The rear half of the robot's skirt hides the hips and carries the power switch. Datum: centre of the waist, x sideways, y rearward, z up.

It meets the front half at y 4 and must match it there: half width 36.8 mm at z 0, 48.5 at z −35 and 44.5 at z −48. The waist frame comes up through the top within x ±32.1 and back to y 24. The pelvis offers a lug on each side, facing outward at x ±44.6, y 15, z −30, with a pilot hole for a 2 mm screw.

When a leg swings out 35°, its hip guard rises to z −37.5 at the skirt's side, as far back as about y 27. The rocker switch sits at the back, centred at x 0, z −20. Its bezel is 10.5 x 15, its body 8.6 x 13.4, and it clips behind a 1.2 mm panel. Hirers press it many times a day. 100 a year.

In a mould, the pads and screw holes in the flanks would need slides. Sintered PA12 needs no tool, which suits a hundred a year.

The wall is 1.4 mm. Inside each flank a pad, 7 mm across, is left standing to meet the pelvis lug at x 44.6. The screw's head sits at x 45.8 in a counterbore, just below the skirt's surface. One screw a side holds this half.

The hem is cut up in an arch to z −37 on both flanks, back to y 33 at its foot, so the hip guard passes as the leg swings out. At the back the skirt keeps its full length, to z −48.

Round the switch the curved wall is made flat, with a seat at y 36.5 and 1.2 mm of panel for the clips. The hole has 0.1 mm a side, so pressing it does not shift the switch. A shallow recess with 0.2 a side frames the bezel all round; it is 1.6 mm deep at the foot and 0.7 at the top.

The pad round the switch comes out to y 37.2, and the recess is cut into it down to the seat. If the pad ended at the seat, the panel's lower edge would hang free: below z −26 it would lie up to 0.3 mm inside the wall, and only its sides would be joined, higher up. At y 37.2 the pad runs 0.4 mm into the wall even at its foot, which joins panel and wall. It also closes the frame at the top, where it stands up to 1.1 mm proud of the skirt.

CAD program (CadQuery, mm):

```python
"""Skirt rear."""

import math
import cadquery as cq

FIT, SNUG = 0.2, 0.1                     # play round the switch's bezel (also added to the wall), and round its body
CLEAR = 2.4
SPOT = 4.4
SKIN, SPLIT_Y, SEAM = 1.2, 4, 0.1
SKIRT = [(-48, -44.5, 44.5, -37, 37.5, 13), (-43, -47.2, 47.2, -39, 38.5, 13), (-35, -48.5, 48.5, -40, 38.5, 13), (-22, -47.2, 47.2, -39.8, 37.5, 13), (-10, -43.8, 43.8, -38.6, 36, 12),
         (-3, -40.3, 40.3, -37, 34, 11), (0, -36.8, 36.8, -35, 32, 9)]
SKIRT_ARCH, SKIRT_SCREWS, SKIRT_LUG = (-31, 31, -37), [(-23, -30), (15, -30)], 44.6
FRAME_X = 32.1
COVER_PAD = 1.2
SWITCH_AT, SWITCH_BEZEL, SWITCH_BODY = (0, 36.5, -20), (10.5, 15), (8.6, 13.4, 11)
FAR = 120


def block(x, y, z):
    size = (x[1] - x[0], y[1] - y[0], z[1] - z[0])
    return cq.Workplane("XY").box(*size, centered=False).translate((x[0], y[0], z[0]))


def side_rods(x, d, length):
    """Bosses or holes on the screws' axes, from x outwards, on both sides."""
    return (
        cq.Workplane("YZ", origin=(x, 0, 0))
        .pushPoints(SKIRT_SCREWS)
        .circle(d / 2)
        .extrude(length)
        .mirror("YZ", union=True)
    )


def switch_block(width, height, low, high):
    """A block centred on the switch, over a span of depth from its seat."""
    x, y, z = SWITCH_AT
    return cq.Workplane("XZ", origin=(x, y + high, z)).rect(width, height).extrude(high - low)


def oblong(z, x0, x1, y0, y1, r):
    """A rounded oblong wire at height z."""
    k = r * (1 - math.sqrt(0.5))
    return (
        cq.Workplane("XY", origin=(0, 0, z))
        .moveTo(x0, y0 + r)
        .threePointArc((x0 + k, y0 + k), (x0 + r, y0))
        .lineTo(x1 - r, y0)
        .threePointArc((x1 - k, y0 + k), (x1, y0 + r))
        .lineTo(x1, y1 - r)
        .threePointArc((x1 - k, y1 - k), (x1 - r, y1))
        .lineTo(x0 + r, y1)
        .threePointArc((x0 + k, y1 - k), (x0, y1 - r))
        .close()
        .val()
    )


def eased(rows, count):
    """Rows at even steps, on curves that pass through the given ones and never overshoot them."""
    steps = [math.hypot(b[0] - a[0], max(abs(v - u) for u, v in zip(a[1:], b[1:]))) for a, b in zip(rows, rows[1:])]
    rates = [[(v - u) / h for u, v in zip(a, b)] for a, b, h in zip(rows, rows[1:], steps)]
    slopes = [rates[0], *([2 * p * q / (p + q) if p * q > 0 else 0 for p, q in zip(a, b)] for a, b in zip(rates, rates[1:])), rates[-1]]
    out = []
    for i in range(count):
        s, k = i * sum(steps) / (count - 1), 0
        while k < len(steps) - 1 and s > steps[k]:
            s, k = s - steps[k], k + 1
        t, h = s / steps[k], steps[k]
        out.append([(1 + 2 * t) * (1 - t) ** 2 * a + t * (1 - t) ** 2 * h * p + t * t * (3 - 2 * t) * b + t * t * (t - 1) * h * q
                    for a, b, p, q in zip(rows[k], rows[k + 1], slopes[k], slopes[k + 1])])
    return out


def skin(rows, wall=0, floor=0, roof=0):
    """A smooth solid through rounded oblongs. With a wall it is the room inside, its floor raised and its roof lowered by so much."""
    low, high, sections = rows[0][0], rows[-1][0], []
    for z, x0, x1, y0, y1, r in eased(rows, 2 * len(rows)):
        t = min(max((z - low) / (high - low), 0), 1)
        level = z + floor * (1 - t) ** 4 - roof * t ** 4
        sections.append(oblong(level, x0 + wall, x1 - wall, y0 + wall, y1 - wall, r - wall))
    return cq.Workplane(obj=cq.Solid.makeLoft(sections))


# The room inside, with the screw bosses left standing in it
room = skin(SKIRT, SKIN + FIT, floor=-1, roof=SKIN).cut(side_rods(SKIRT_LUG, 7, 8))

opening = block((-FRAME_X - 0.5, FRAME_X + 0.5), (-30, 27), (-3, 1)).edges("|Z").fillet(5)

# room for the hip guards as a leg swings out
front, rear, arch = SKIRT_ARCH
leg_arch = (
    cq.Workplane("YZ")
    .polyline([(front - 4, -52), (front + 2, arch), (rear - 2, arch), (rear + 4, -52)])
    .close()
    .extrude(60, both=True)
    .faces(">Z")
    .edges("|X")
    .fillet(5)
)

# A clearance hole under each head's seat, and a counterbore over it
seat, grip = SKIRT_LUG + COVER_PAD, COVER_PAD + 0.3
shell = (
    skin(SKIRT)
    .cut(room)
    .cut(opening)
    .cut(leg_arch)
    .cut(side_rods(seat - grip, CLEAR, grip))
    .cut(side_rods(seat, SPOT, 12))
)

width, height, _ = SWITCH_BODY
result = (
    shell
    .intersect(block((-FAR, FAR), (SPLIT_Y + SEAM, FAR), (-FAR, FAR)))
    .union(switch_block(15, 19, -SKIN, 0.7))   # out past the seat, to join the wall below the switch and frame the bezel above
    .cut(switch_block(SWITCH_BEZEL[0] + 2 * FIT, SWITCH_BEZEL[1] + 2 * FIT, 0, 5))
    .cut(switch_block(width + 2 * SNUG, height + 2 * SNUG, -SKIN, 0))
    .cut(switch_block(12, 17, -8, -SKIN))
)
```
